Two successive reductions in a small toy gearbox should use one and the same gear. It is needed four times per toy, 800,000 a year.

Axial positions are measured from the boss face beside the gear's driven end.
- Pin: steel, 2.0 mm. The opposite boss face lies at 5.04 mm.
- Driver, in both places: module 0.5, 10 teeth, profile shift +0.3, axis 9.5 mm away. Its teeth cover 0.2 to 2.5 mm.
- Wheel to be driven: 28 teeth at 9.5 mm in one place, 30 teeth at 10.0 mm in the other, both with shift −0.3. They lie between 2.3 and 4.7 mm; the 30-tooth one is 2.4 mm wide.
- Worst torque: 21 mN·m, for half a second, when a child holds the wheel.
- Greased, and enclosed against dust.

The spacings settle the teeth. At module 0.5, 9.5 mm means 38 teeth in all, so a 10-tooth driver calls for 28 here. Both driven wheels then call for 10: 38 − 28 and 40 − 30. One gear fits both places, and one tool makes all 800,000.

The large row is 1.8 mm wide and the small one 3.0. The small row is longer so that it covers the driven wheel in either place. It is also the one under load: 21 / 2.5 = 8.4 N on 2.4 mm of contact gives about 8.4 / (2.4 × 0.5 × 0.25) = 28 MPa, under half of what acetal yields at. A shift of +0.3 thickens these teeth; the large row takes −0.3, so the spacing stays standard.

The bore is 2.15 mm, chamfered at both ends, and runs greased on the pin. A total length of 4.8 mm leaves 0.24 mm of end play. Both rows are formed in the same half of the tool, which keeps them concentric.

The model, in CadQuery:

```python
"""Double gear. Z = 0 is the outer face of the large row, 0.12 mm from the brief's boss face when the end play is shared equally.
The gear runs from there to Z = -4.8, so the brief's positions count toward -Z."""

import math
import cadquery as cq

MODULE = 0.5
PINION_Z = 10
GEAR_Z = 28
SHIFT = 0.3
BACKLASH = 0.1
GEAR_W = 1.8
GEAR_LONG = 4.8
RUN_BORE = 2.15


def tan(degrees):
    return math.tan(math.radians(degrees))


def toothed(count, shift, z0, z1):
    """An involute wheel, a tooth on +X."""
    pitch = MODULE * count / 2
    base, tip, root = pitch * math.cos(math.radians(20)), pitch + MODULE * (min(1 + shift, 1.2)), pitch - MODULE * (1.25 - shift)
    middle = (2 * base + tip) / 3

    def roll(r):
        return math.sqrt(max((r / base) ** 2 - 1, 0)) - math.acos(min(base / r, 1))

    def half(r):
        return (MODULE * (math.pi / 2 + 2 * shift * tan(20)) - BACKLASH / 2) / (2 * pitch) + roll(pitch) - roll(r)

    def at(r, way, n):
        a = 2 * math.pi * n / count + way * half(r)
        return r * math.cos(a), r * math.sin(a)

    wheel = cq.Workplane("XY").workplane(offset=z0).moveTo(*at(base, -1, 0))
    for k in range(count):
        wheel = (
            wheel.threePointArc(at(middle, -1, k), at(tip, -1, k))
            .lineTo(*at(tip, 1, k))
            .threePointArc(at(middle, 1, k), at(base, 1, k))
            .lineTo(*at(root, 1, k))
            .lineTo(*at(root, -1, k + 1))
        )
        if k < count - 1:
            wheel = wheel.lineTo(*at(base, -1, k + 1))
    return wheel.close().extrude(z1 - z0)


def shaft_hole(z0, z1, d, wide=0.2, deep=0.3):
    return (
        cq.Workplane("XZ")
        .polyline([(0, z0), (d / 2 + wide, z0), (d / 2, z0 + deep), (d / 2, z1 - deep), (d / 2 + wide, z1), (0, z1)])
        .close()
        .revolve(360, (0, 0, 0), (0, 1, 0))
    )


def make_double_gear():
    return (
        toothed(GEAR_Z, -SHIFT, -GEAR_W, 0)
        .union(toothed(PINION_Z, SHIFT, -GEAR_LONG, -GEAR_W))
        .cut(shaft_hole(-GEAR_LONG, 0, RUN_BORE))
    )


result = make_double_gear()
```
